Two of these make the 437 MHz dipole of a small satellite: each lies rolled up behind a door until orbit, then must straighten by itself when the door swings open. The root is held on the door's flat pad by two M1.6 screws 4 mm apart, with a feed wire soldered just beyond the first. Taking that first screw and the pad's face as datum, the bay for the roll runs from 4.7 to 35.2 mm along and 26.8 mm deep, and is 5.4 mm high. The element may stay rolled for a year, works weightless, and is made 20 times a year.

A quarter wave at 437 MHz is 300,000 / 437 / 4 = 172 mm, but a thin dipole resonates about 5% short of that, so I cut the element to 0.95 × 172 = 163 mm. At the full 172 mm it would tune near 437 × 163 / 172 = 414 MHz. The feed wire lowers the tuning further, so both tips must still be trimmed alike, with the elements open on the satellite and an antenna analyser on the feed, until the dipole tunes to 437 MHz. It has to be its own spring, so it is 301 spring steel strip, laser-cut flat with no forming tool.

The bay decides the thickness. A roll of 13 mm inside radius is 26.2 mm across and leaves 0.6 mm in the depth. Its innermost turn is about 12.6 mm in radius, so 0.1 mm strip sees 190,000 × 0.1 / 25.2 = 750 MPa and springs back. A 0.2 mm strip would see 1,500 MPa and could stay curled.

The 4 mm width clears the 5.4 mm bay and leaves 1.1 mm of metal beside each 1.8 mm screw hole. The holes lie 2.5 and 6.5 mm from the end, which leaves a short tab for the feed. The first 21.5 mm stays straight along the pad before the roll begins.

A flat strip sags under its own weight on the ground, which is acceptable for weightless use.

CAD program (FreeCAD, mm):

```python
"""UHF tape, drawn rolled up. z = 0 is the pad's face and x = 0 the start of the roll; the first screw is at x = -19, and the bay lies from there toward +x and +z."""

import math
import FreeCAD as App
import Part
from FreeCAD import Vector

ROOT_PAD = (-43.5, -7, 2.3)
ROOT_SCREWS = (-9.5, -13.5)
TAPE_W = 4
TAPE_T = 0.1
COIL_R = 13
COIL_STEP = 0.15
COIL_FLAT = 0.2
COIL_X = -28.5
UHF_L = 163  # 0.95 of a quarter wave at 437 MHz; the tip is trimmed on the satellite to allow for the feed wire
CLEAR = {1.6: 1.8, 2: 2.2, 2.5: 2.7, 3: 3.2, 5: 5.5}  # ISO 273 clearance holes


TAPE_ROOT = ROOT_PAD[1] - COIL_X


def coil_bends(length):
    """The half turns, as (degrees, inside radius), in which a tape of this length is stowed."""
    bends, left = [], length - TAPE_ROOT
    while left > 1:
        radius = COIL_R - COIL_STEP * len(bends)
        angle = min(180, round(math.degrees((left - COIL_FLAT) / (radius + TAPE_T / 2))))
        bends.append((angle, radius))
        left -= math.radians(angle) * (radius + TAPE_T / 2) + COIL_FLAT
    return bends


def turned(vector, angle):
    """The vector turned by angle degrees in the XZ plane, from +x toward +z."""
    return App.Rotation(Vector(0, -1, 0), angle).multVec(vector)


length = UHF_L

# Flat where a tape measure is cambered: it straightens when weightless, and is laid on a table to open on the ground
sides = []
ends = []
for lift in (0, TAPE_T):
    end = Vector(0, 0, lift)
    side = [Part.LineSegment(Vector(-TAPE_ROOT, 0, lift), end).toShape()]
    heading = 0
    for angle, radius in coil_bends(length):
        spoke = Vector(0, 0, -(radius + TAPE_T - lift))
        centre = end - turned(spoke, heading)
        middle = centre + turned(spoke, heading + angle / 2)
        heading += angle
        start, end = end, centre + turned(spoke, heading)
        side.append(Part.Arc(start, middle, end).toShape())
        start, end = end, end + turned(Vector(COIL_FLAT, 0, 0), heading)
        side.append(Part.LineSegment(start, end).toShape())
    sides.append(side)
    ends.append(end)
tip = Part.LineSegment(*ends).toShape()
root = Part.LineSegment(Vector(-TAPE_ROOT, 0, TAPE_T), Vector(-TAPE_ROOT, 0, 0)).toShape()

profile = Part.Face(Part.Wire(sides[0] + [tip] + sides[1][::-1] + [root]))
profile.translate(Vector(0, -TAPE_W / 2, 0))
element = profile.extrude(Vector(0, TAPE_W, 0))

for x in ROOT_SCREWS:
    element = element.cut(Part.makeCylinder(CLEAR[1.6] / 2, TAPE_T, Vector(COIL_X - x, 0, 0)))

result = element
Part.show(result)
```
